- Holds the wound stator of a 5 kW servo motor between two end shields.
- Datum: front face, Z = 0; the rear shield starts at Z 125.
- Stator: 149.9 mm diameter, from Z 18 to 109, glued in. A 4 mm dowel at Z 99 fixes its angle.
- Shields: lips 4 mm long, 146.95 mm in front and 149.95 mm behind.
- Four M6 tie screws pass along it on a 168 mm circle, 26° from the main axes.
- The brake case behind the rear shield also has a 150 mm bore, and its four screws lie at −26° on the same circle.
- The flange's screw heads, at 45°, come in to 91 mm from the axis.
- 67 N m at peak; motor heat must get out.
- 900 a year.

A constant section with long screw ways suits an extrusion. With eight ways instead of four, one die also serves the brake case, and 6063 carries the heat out.

The outside is eight-sided: 166 mm over the main flats and 176 mm over the diagonals, 3 mm clear of the flange's screw heads. The flats leave 8 mm of wall round the 150 mm bore.

Extruded ways stray by some tenths from a bore turned later, so they are 7.5 mm for M6 screws. At the thinnest place 3.7 mm of metal remains outside them.

The length is sawn, faced and bored. The first 18 mm stay at 147 mm, which gives the stator a step to lie against and fits the front lip. A 4 mm hole, reamed through one flat, takes the dowel.

CAD program (CadQuery, mm):

```python
"""Motor housing. Z counts from the motor's mounting face, so the housing's front face lies at Z = 22."""

import math
import cadquery as cq


def polar(r, angle, about=(0, 0)):
    return about[0] + r * math.cos(math.radians(angle)), about[1] + r * math.sin(math.radians(angle))


def ring_of(count, d, first=0, about=(0, 0)):
    return [polar(d / 2, first + 360 * k / count, about) for k in range(count)]


flats, diagonal, bore = 166, 176, 150
tie, tie_circle = 6, 168
front, housing = 22, 147
iron = (40, 131)
STATOR_STEP = 3
STATOR_DOWEL = (4, 10)


def octagon():
    near = diagonal / math.sqrt(2) - flats / 2
    return [polar(s * near, a + 90, polar(flats / 2, a)) for a in (0, 90, 180, 270) for s in (-1, 1)]


def ties(side):
    """The screws of the stator housing (1) and of the brake housing (-1) take every other corner."""
    return ring_of(4, tie_circle, side * 26)


def tie_port():
    """The screws' ways are extruded, and stray from the turned bore by some tenths."""
    return tie + 1.5


def stator_dowel():
    d, depth = STATOR_DOWEL
    return cq.Workplane("XZ", origin=(0, -flats / 2, iron[1] - 10)).circle(d / 2).extrude(-depth)


def motor_tube(z0, z1, step_to):
    plane = cq.Workplane("XY", origin=(0, 0, z0))
    body = plane.polyline(octagon()).close().extrude(z1 - z0).edges("|Z").fillet(5)
    ports = plane.pushPoints(ties(1) + ties(-1)).circle(tie_port() / 2).extrude(z1 - z0)
    step_bore = plane.circle((bore - STATOR_STEP) / 2).extrude(z1 - z0)
    main_bore = cq.Workplane("XY", origin=(0, 0, step_to)).circle(bore / 2).extrude(z1 - step_to)
    return body.cut(ports).cut(step_bore).cut(main_bore).cut(stator_dowel())


result = motor_tube(front, housing, step_to=iron[0])
```
